We need a terminal that brings a drone's main battery lead onto its power board. The board is 2.4 mm thick with a plated hole of 9.2 mm. The lead ends in a ring lug for M6, 12 mm wide and 2 mm thick, held by an M6 x 10 button screw (head 3.3 mm high) over a 1.6 mm spring washer and tightened to 2.5 N m. It carries 150 A steadily and 290 A for ten seconds. Another plug passes overhead, so the screw's top must stay within 12 mm of the board's upper face. The joint must survive vibration, and the lead comes off for repairs. Two per craft, 120 a year.

Brass conducts well enough over a few millimetres, turns cleanly and takes solder; C360 bar also taps without trouble. The post is tinned so that the joint wets all round.

A 9 mm pin goes through the board with 0.1 mm a side for solder and stands 0.8 mm out below, where the fillet can be seen. Around the M6 thread it keeps 35 mm² of brass, so 150 A is about 4 A/mm² and the ten-second peak 8.

The head is 12 mm across, the width of the lug. At 4 mm high it makes the thread 7.2 mm long in all. The screw enters by 6.4 mm, about its own diameter, and doesn't come out below. Its top ends 10.9 mm above the board.

Tightening to 2.5 N m loads the solder round the pin to about 8 MPa. That is acceptable for a moment, but nobody should lean on the key.

The part in CadQuery (millimetres):

```python
"""Bus post. Its pin is soldered through the power board, and a main lead's lug is screwed onto its head"""

import cadquery as cq

EDGE = 0.3
POWER_T = 2.4
BUS_D = 12
BUS_H = 4
BUS_PIN = 9
BUS_PROUD = 0.8
BUS_THREAD = 6

result = (
    cq.Workplane("XY")
    .circle(BUS_D / 2)
    .extrude(BUS_H)
    .faces("<Z")
    .workplane()
    .circle(BUS_PIN / 2)
    .extrude(POWER_T + BUS_PROUD)
    .faces("<Z or >Z")
    .edges()
    .chamfer(EDGE)
    .faces(">Z")
    .workplane()
    .hole(BUS_THREAD)
)
```
